- Fixes the formed ABS head cover of a delivery robot, 3 mm thick, to a flat aluminium plate, so that the whole head lifts off.
- Datum: the robot's middle, x forward; z = 0 is the plate's top.
- Cover inside near its lower edge: a superellipse of exponent 4, half-length 228.6 mm and half-width 204 mm, centre x -9.5. The cover begins at z 2 and is bonded on.
- Plate: 3 mm thick, with 4.5 mm holes at x -150 and 20, y ±149, for 4.2 x 13 mm tapping screws from below.
- Four screw heads, 8 mm wide and 3.4 mm high, stand on the plate at x -110 and 30, y ±179.
- Electronics fill the middle to y ±135 between x -140 and 50; cables rise at x -206.
- Load: a 100 N blow, forward, on a stop button at z 158.
- 100 a year.

A formed cover has no bosses, so it needs a bonded rib to take screws. I cut the rib from 10 mm ABS sheet and drill it in a jig. Being the same plastic as the cover, it bonds well and expands with it.

The thickness suits the screws: 13 mm less 3 mm of plate leaves 10 mm, so their tips end level with the rib's top. The point takes nearly 4 mm of that, which leaves about 6 mm of full thread in the 3.3 mm holes.

The rib is a U, open to the front. Its outer edge is cut square and follows the cover with 0.05 mm for glue at the rib's top. The cover widens downward, so the gap grows to about 0.8 mm at the cover's lower edge: the glue must fill gaps, as a methacrylate does, and a thin solvent cement won't do. Its inner edge runs at y ±140, clear of the electronics, and slopes in at the back to x -222, behind the rising cables. The sides are up to 64 mm wide and the rear about 16 mm.

Four 10 mm holes let it sit flat over the heads on the plate.

A 100 N blow gives 100 x 0.158 = 15.8 N m. Over the 170 mm between the screw pairs that is 93 N a pair, about 46 N a screw.

The part in build123d (millimetres):

```python
"""Head rib. Its z = 0 is at mid-thickness, 5 mm above the plate's top; the heights in BODY_ROWS and DECK_Z count from the floor, 850 mm below the plate's top."""

import functools
import math
from build123d import *

COVER = 3
BODY_ROWS = [(0, -268, 268, 227), (100, -268, 268, 227), (200, -268, 268, 227), (300, -267, 265, 227), (430, -264, 259, 225), (570, -259, 251, 222),
             (740, -251, 237, 215), (850, -242, 224, 208), (915, -235, 206, 200), (970, -226, 176, 191), (1100, -200, 90, 171)]  # z, rear, front, half width
DECK_Z = (252, 584)
BAY_H = 263
ROOF_T = 3
BAY_SCREWS = [(x, s * 179) for x in (-110, 30) for s in (-1, 1)]
RIB_T = 10
HEAD_SCREWS = [(x, s * 149) for x in (-150, 20) for s in (-1, 1)]
X, Y, Z = Vector(1, 0, 0), Vector(0, 1, 0), Vector(0, 0, 1)
AXES = {"X": X, "Y": Y, "Z": Z}
ADD, CUT, KEEP = Mode.ADD, Mode.SUBTRACT, Mode.INTERSECT


def across(axis, level):
    """The sketch plane square to an axis. Its coordinates are (y, z), (x, z) or (x, y)."""
    return {"X": Plane.YZ.offset(level), "Y": Plane.XZ.offset(-level), "Z": Plane.XY.offset(level)}[axis]


def on(axis, level, points):
    return [across(axis, level).from_local_coords(tuple(p)) for p in points]


def both_sides(half):
    """An outline from its half at positive v."""
    return half + [(p[0], -p[1], *p[2:]) for p in reversed(half)]


def outline(corners):
    """A face from corners (u, v) or (u, v, radius)."""
    points, stops = [Vector(*c[:2]) for c in corners], []
    for k, (p, c) in enumerate(zip(points, corners)):
        a, b = (points[k - 1] - p).normalized(), (points[(k + 1) % len(points)] - p).normalized()
        r, half = sum(c[2:]), math.radians(a.get_angle(b)) / 2
        stops.append([p + a * (r / math.tan(half)), p + (a + b).normalized() * (r / math.sin(half) - r), p + b * (r / math.tan(half))] if r else [p])
    edges = []
    for here, ahead in zip(stops, stops[1:] + stops[:1]):
        if len(here) == 3:
            edges.append(Edge.make_three_point_arc(*here))
        if (ahead[0] - here[-1]).length > 1e-6:
            edges.append(Edge.make_line(here[-1], ahead[0]))
    return Face(Wire(edges))


def prism(axis, shape, start, end, mode=ADD):
    """Extrudes corners or a sketch along an axis."""
    extrude(across(axis, start) * (outline(shape) if isinstance(shape, list) else shape), amount=end - start, dir=AXES[axis], mode=mode)


def rounds(axis, points, d, start, end, mode=ADD):
    add([Solid.make_cylinder(d / 2, abs(end - start), Plane(p, z_dir=AXES[axis])) for p in on(axis, min(start, end), points)], mode=mode)


def holes(axis, points, d, start, end):
    rounds(axis, points, d, start, end, CUT)


TURNS = [k * math.pi / 24 for k in range(48)]


def row_at(rows, z):
    """The sizes at a height, on a smooth curve through the rows."""
    k = max(0, min(len(rows) - 2, sum(r[0] <= z for r in rows) - 1))
    p, a, b, q = rows[max(k - 1, 0)], rows[k], rows[k + 1], rows[min(k + 2, len(rows) - 1)]
    h = b[0] - a[0]
    t = (z - a[0]) / h
    return [(1 + 2 * t) * (1 - t) ** 2 * a[i] + t * (1 - t) ** 2 * h * (b[i] - p[i]) / (b[0] - p[0])
            + t * t * (3 - 2 * t) * b[i] + t * t * (t - 1) * h * (q[i] - a[i]) / (q[0] - a[0]) for i in range(1, len(a))]


def squircle(turn, rear, front, half, z):
    c, s = math.cos(turn), math.sin(turn)
    r = (c ** 4 + s ** 4) ** -0.25
    return Vector((rear + front) / 2 + (front - rear) / 2 * r * c, half * r * s, z)


def body_skin(turn, z):
    return squircle(turn, *row_at(BODY_ROWS, z), z)


def normal(skin, turn, z):
    return (skin(turn + 0.001, z) - skin(turn - 0.001, z)).cross(skin(turn, z + 0.5) - skin(turn, z - 0.5)).normalized()


def under(skin, turn, z, wall):
    """The point at height z that lies a wall's thickness under the skin."""
    above = z
    for _ in range(3):
        above = z + normal(skin, turn, above).Z * wall
    p = skin(turn, above) - normal(skin, turn, above) * wall
    return Vector(p.X, p.Y, z)


def loop(points):
    return Wire([Edge.make_spline(points, periodic=True, parameters=list(range(len(points) + 1)))])


@functools.cache
def plan(z, wall):
    """The body's section as a sketch."""
    return Face(loop([under(body_skin, t, z, wall) - Z * z for t in TURNS]))


def rib(z, corners):
    """A flat rib with its middle at height z. Its square edge follows the inside of a cover at the rib's top."""
    prism("Z", corners, -RIB_T / 2, RIB_T / 2)
    prism("Z", plan(z + RIB_T / 2, COVER + 0.05), -RIB_T / 2, RIB_T / 2, KEEP)


with BuildPart() as part:
    rib(DECK_Z[1] + BAY_H + ROOF_T + RIB_T / 2, both_sides([(-300, 300), (50, 300), (50, 140), (-165, 140, 10), (-222, 40, 10)]))
    holes("Z", HEAD_SCREWS, 3.3, -RIB_T, RIB_T)
    holes("Z", BAY_SCREWS, 10, -RIB_T, RIB_T)

result = part.part
```
